Design the right landing hoop of a spraying drone. It joins a front and a rear socket under the frame and carries two rubber feet.

Datum: the ground below the drone's middle; x outboard, y aft, z up.
- Sockets: bored 25.2 mm. Their axes start at (170, -263, 512) and (170, 263, 572). The front one heads for (223, -322, 175), the rear one for (227, 360, 195). The hoop's ends lie 9 mm along these axes, and 5 mm cross bolts at 42 mm, level and square to the lean.
- Feet: sleeves 56 mm long for 25 mm tube, lying fore and aft at x = 238, z = 17.5, centred at y = -207 and 300.
- A crossbar's clamp grips 68 mm of straight rear leg, centred at z = 248.

The worst landing puts 1.1 kN on the front foot. Only the feet should touch uneven ground. Fertiliser and washing; 20,000 a year.

One bent tube can make both legs and the runner, with no joint near the ground. The sockets and sleeves call for 25 mm outside. I choose 6061-T6 with a 1.5 mm wall, anodised against fertiliser.

The front leg keeps its socket's line down to a knee at z = 175, then turns back to the foot. The knee stands 116 mm to the side of the foot, so it sees 1.1 kN x 0.116 m = 128 N m. The section modulus is 614 mm3, which gives 208 MPa against a yield of about 240.

All eight bends share a 50 mm centre-line radius, twice the tube's diameter, so one bending die serves. The outside of such a bend stretches by about 12.5 / 50 = 25%, and T6 cracks at some 10%. So the tube is bent over a mandrel in the softer T4 state, and aged to T6 afterwards; trial bends must come out free of cracks. The straights at the feet come out at 67 and 63 mm, enough for the sleeves. Between them the runner rises to 62 mm, which leaves 49 mm under it for stones and stubble. The rear leg stays straight through the clamp. Cross holes of 5.5 mm take the bolts.

The part in CadQuery (millimetres):

```python
"""Right hoop, in its place under the drone: outboard is -x here; y and z are the brief's."""

import cadquery as cq

RIGHT = -1
FRONT = -1
REAR = 1
ARM_Z = {FRONT: 550, REAR: 610}
CLEAR = {3: 3.4, 4: 4.5, 5: 5.5, 6: 6.6, 12: 12.5}
CORNER_UNDER = -38
HOOP_D, HOOP_WALL, HOOP_BEND, LEG_AT = 25, 1.5, 50, (170, 263)
PAD_D = 35
FOOT_X = 238
HOOP = [(223, -322, 175), (FOOT_X, -278, PAD_D / 2), (FOOT_X, -160, PAD_D / 2), (235, -82, 62), (235, 173, 62), (FOOT_X, 251, PAD_D / 2), (FOOT_X, 385, PAD_D / 2), (227, 360, 195)]
FIXING_STOP = 9
FIXING_BOLT = 42


def leg_line(side, end):
    """Where the axis of a leg's socket starts, and the way down it."""
    top = cq.Vector(side * LEG_AT[0], end * LEG_AT[1], ARM_Z[end] + CORNER_UNDER)
    x, y, z = HOOP[0 if end == FRONT else -1]
    return top, (cq.Vector(side * x, y, z) - top).normalized()


def hoop_corners(side):
    first, last = (top + down * FIXING_STOP for top, down in (leg_line(side, FRONT), leg_line(side, REAR)))
    return [first, *(cq.Vector(side * x, y, z) for x, y, z in HOOP), last]


def hoop_hole(side, end):
    top, down = leg_line(side, end)
    across = cq.Vector(0, 0, 1).cross(down)
    plane = cq.Plane(origin=top + down * FIXING_BOLT, xDir=down, normal=across)
    return cq.Workplane(plane).circle(CLEAR[5] / 2).extrude(HOOP_D / 2 + 3, both=True)


def make_hoop(side):
    """Landing hoop with a raised waist, bent from one tube."""
    corners = hoop_corners(side)
    path = cq.Wire.makePolygon(corners).fillet(HOOP_BEND)
    start = cq.Plane(origin=corners[0], normal=corners[1] - corners[0])
    hoop = (
        cq.Workplane(start)
        .circle(HOOP_D / 2)
        .circle(HOOP_D / 2 - HOOP_WALL)
        .sweep(cq.Workplane(obj=path), transition="transformed")
    )
    for end in (FRONT, REAR):
        hoop = hoop.cut(hoop_hole(side, end))
    return hoop


result = make_hoop(RIGHT)
```
